Design the pivot pin for the load-wheel arm in a pallet truck's fork. The fork comes up as the arm swings 68° about this pin, thousands of times a year, close to a dusty floor.

Along the pin, from one outer face of the fork: wall 0 to 15, arm plate 16 to 31, arm plate 139 to 154, wall 155 to 170. The walls are reamed 20 H7. The arm plates carry bushes for a 20 mm pin. The push rod and wheel together load the pin with 27 kN, half through each arm plate. The pin must not turn in the fork, and a fitter has to get it out with hand tools from the side. Welding leaves the far wall up to 2.5 mm out of place. Nothing may stand more than 10 mm outside the fork. Two per truck, 600 a year.

Bending governs here. Each half load, 13.5 kN, acts 16 mm from the middle of its wall: 216 N m on a 20 mm pin with 785 mm³, or 275 MPa. Mild steel would yield, so it's quenched and tempered 42CrMo4. The surface is induction hardened and ground for the bushes.

The pin is turned with a 25 mm head, 3 mm thick, that stops against the first wall. Under the head it is 20.03 mm for 13 mm, a press fit that keeps it from turning. The rest is 19.97 mm, so it slides through the bushes and the far wall and only the last stretch needs force. A fitter takes off the clip and drives it back with a drift.

The circlip groove starts 2.5 mm beyond the nominal far face. A shim chosen at assembly fills what the weld leaves. The tail ends 6.8 mm outside the fork.

The model, in CadQuery:

```python
"""Arm pin."""

import cadquery as cq

PLATE = 10
PIN = 20
PIN_PLAY = 0.03
PRESS = 0.03
PIN_HEAD_H = 3
PIN_TAIL = 3
PIN_HEAD = {20: 25, 12: 17}
SHIM_T = 2
SHIM_PLAY = 0.5
CLIP_OUT = SHIM_T + SHIM_PLAY
CIRCLIP = {25: (1.2, 23.9, 4.4, 3, 2, 4.2), 20: (1.2, 19, 4, 2.6, 2, 3.6),
           12: (1, 11.5, 3.3, 1.8, 1.7, 3.3)}  # DIN 471: thickness, groove, lug, back, plier hole, gap
FORK_W = 170
FORK_T = 5


def pin_profile(d, grip, seat):
    """A headed pin, tight in its first wall, with room for a shim ring before its circlip groove; the head bears on z = 0 and the shank points to +z."""
    r, firm, head, (clip, groove, *_) = (d - PIN_PLAY) / 2, (d + PRESS) / 2, PIN_HEAD[d] / 2, CIRCLIP[d]
    a, b = grip + CLIP_OUT, grip + CLIP_OUT + clip + 0.1
    return [(0, -PIN_HEAD_H), (head - 0.5, -PIN_HEAD_H), (head, 0.5 - PIN_HEAD_H), (head, 0), (firm, 0), (firm, seat - 2), (r, seat - 1),
            (r, a), (groove / 2, a), (groove / 2, b), (r, b), (r, b + PIN_TAIL - 1), (r - 1, b + PIN_TAIL), (0, b + PIN_TAIL)]


profile = pin_profile(PIN, FORK_W, FORK_T + PLATE)  # diameter, grip, first wall

result = cq.Workplane("XZ").polyline(profile).close().revolve(360, (0, 0, 0), (0, 1, 0))
```
